Lowest hinge ear of a backhoe's swing tower.

- It holds a boss for the lower swing pin: 50.8 mm outside diameter, 32 mm long, welded in.
- The pin's axis is upright, 70.5 mm from the flat plate that the ear is welded to. That plate is 99 mm wide.
- Just above the ear is the frame's bearing, also 50.8 mm in diameter, with 0.5 mm of play.
- A second ear above the bearing shares the load. Together they take up to 37 kN level, in any direction as the tower swings 85 degrees each way.
- The frame's bottom shelf is 19 mm higher than the ear's top.
- Mud, stones and rain from below.
- 400 needed a year.

The load is level and lies in the plane of the ear, which suits a flat plate: 9.53 mm S355, laser-cut.

The root takes the full 99 mm of the plate behind it, for the longest weld. From there straight edges run tangent to a 40 mm radius about the pin, so the ear narrows toward the end with no notch. The hole is 51.1 mm, 0.3 mm over the boss, which can then be squared up in the jig before it is welded.

Beside the hole 14.4 mm of plate remains on each side. Half of 37 kN over both strips is 18,500 / (2 x 14.4 x 9.53) = 67 MPa when the load pulls along the ear.

Across the ear, the same 18.5 kN bends it at the root, 70.5 mm from the pin: 18,500 x 70.5 / (9.53 x 99² / 6) = 84 MPa. That is the highest stress, still under a quarter of the 355 MPa at which S355 yields, so the ear holds the peak load. But it falls on the weld, and to and fro it makes a range of 168 MPa. Even with the root bevelled and welded through its full thickness, as it must be (fatigue class 71), the weld stands only about 2,000,000 x (71 / 168)³ = 150,000 such reversals. Whether that is life enough stays open until the sideways load of an ordinary swing is known.

The part in OpenSCAD (millimetres):

```openscad
// Foot ear.

$fn = 96;

T10 = 9.53;
HEAVY_D = 50.8;
HEAVY_SEAT_D = HEAVY_D + 0.3;
TOWER_X = -80;
TOWER_GAP = 40;
TOWER_W = TOWER_GAP + T10;
EAR_X = TOWER_X + T10;
EAR_R = 40;

t = T10;

// The straight sides run from the ear's root tangent to its round end
slope = atan2(TOWER_W, -EAR_X) - asin(EAR_R / norm([EAR_X, TOWER_W]));
tangent_angle = 90 - slope;

module ear_outline() {
    steps = $fn / 2;
    round_end = [
        for (i = [0 : steps])
            let (a = tangent_angle * (2 * i / steps - 1))
            EAR_R * [cos(a), sin(a)]
    ];
    polygon(concat([[EAR_X, -TOWER_W]], round_end, [[EAR_X, TOWER_W]]));
}

linear_extrude(t)
    difference() {
        ear_outline();
        circle(d = HEAVY_SEAT_D);
    }
```
